The rotor of a toy quadcopter turns on a short shaft in two plain bushes, at up to 14,000 rpm. The shaft also has to hold the rotor down against its own lift, about 0.3 N.

Datum: lower face of the lower bush, z up, mm.

- Bushes: oiled bronze, bore 1.5, outside 3.0, at z 0 to 2 and z 6.2 to 8.2.
- Wheel above them: acetal hub, bore 1.18 and 4.5 deep, countersunk at 45° to 1.7 at its mouth, its underside to run at z 8.35 when the rotor is midway in its end play.
- Total end play: 0.3.
- Assembly: the wheel is in place first; the shaft is pressed up from below through both bushes into it, and must not scrape them.
- The wheel must neither slip at 4 mN m nor pull off.
- Space below the lower bush is free, but for the motor's tube on one side, 1.6 from the shaft's axis.

Four per aircraft, 800,000 a year.

A head at the lower end takes the lift, so no clip or collar is needed. At 800,000 a year such a pin is cold headed from wire, with hardly any waste. Stainless 304 does not rust in the bushes.

The head is 2.6 mm across and 0.7 mm thick, and bears on the lower bush's face. It clears the motor's tube by 0.3 mm. The journal is 1.46 mm, which leaves 0.04 mm in the bushes, and 8.5 mm long: from 0.15 mm below the lower bush to the wheel's underside. With the same 0.15 mm above the upper bush, that makes the 0.3 mm of end play.

The wheel's grip must pass the bushes without touching. The last 4.5 mm is therefore stepped down to 1.2 mm and knurled to 1.28 mm, still 0.2 mm under their bore but 0.1 mm over the hub's. A tapered end leads it in.

The model, in OpenSCAD:

```openscad
// Rotor shaft.
// A headed pin, stepped down where the wheel sits; the knurl there, 1.28 over its crests, is not modelled. Its head takes the lift.
// z = 0 is the head's bearing face, 0.15 below the lower bush's lower face; z is up.

$fn = 96;

WALL = 0.8;  // of the floor that holds the upper bush
LEAD_IN = 0.3;
POD_FOOT = 19.5;
POD_FLOOR = POD_FOOT + WALL;
BEARING_FOOT = 12.5;
BUSH_L = 2;
BUSH_PROUD = 0.2;
END_PLAY = 0.3;
LOWER_BUSH_Z = BEARING_FOOT - BUSH_PROUD;
UPPER_BUSH_Z = POD_FLOOR + BUSH_PROUD - BUSH_L;
WHEEL_Z = UPPER_BUSH_Z + BUSH_L + END_PLAY / 2;
SHAFT_D = 1.46;
SHAFT_HEAD_D = 2.6;
SHAFT_HEAD_H = 0.7;
SHAFT_GRIP = 4.5;
STUB_D = 1.2;
SHAFT_Z = LOWER_BUSH_Z - END_PLAY / 2;
SHAFT_L = WHEEL_Z + SHAFT_GRIP - SHAFT_Z;

JOURNAL_L = SHAFT_L - SHAFT_GRIP;
SHAFT_OUTLINE = [
    [0, -SHAFT_HEAD_H],
    [SHAFT_HEAD_D / 2 - 0.2, -SHAFT_HEAD_H],
    [SHAFT_HEAD_D / 2, 0.2 - SHAFT_HEAD_H],
    [SHAFT_HEAD_D / 2, 0],
    [SHAFT_D / 2, 0],
    [SHAFT_D / 2, JOURNAL_L],
    [STUB_D / 2, JOURNAL_L + 0.25],
    [STUB_D / 2, SHAFT_L - LEAD_IN],
    [STUB_D / 2 - 0.07, SHAFT_L],
    [0, SHAFT_L]
];

module rotor_shaft() {
    rotate_extrude()
        polygon(SHAFT_OUTLINE);
}

rotor_shaft();
```
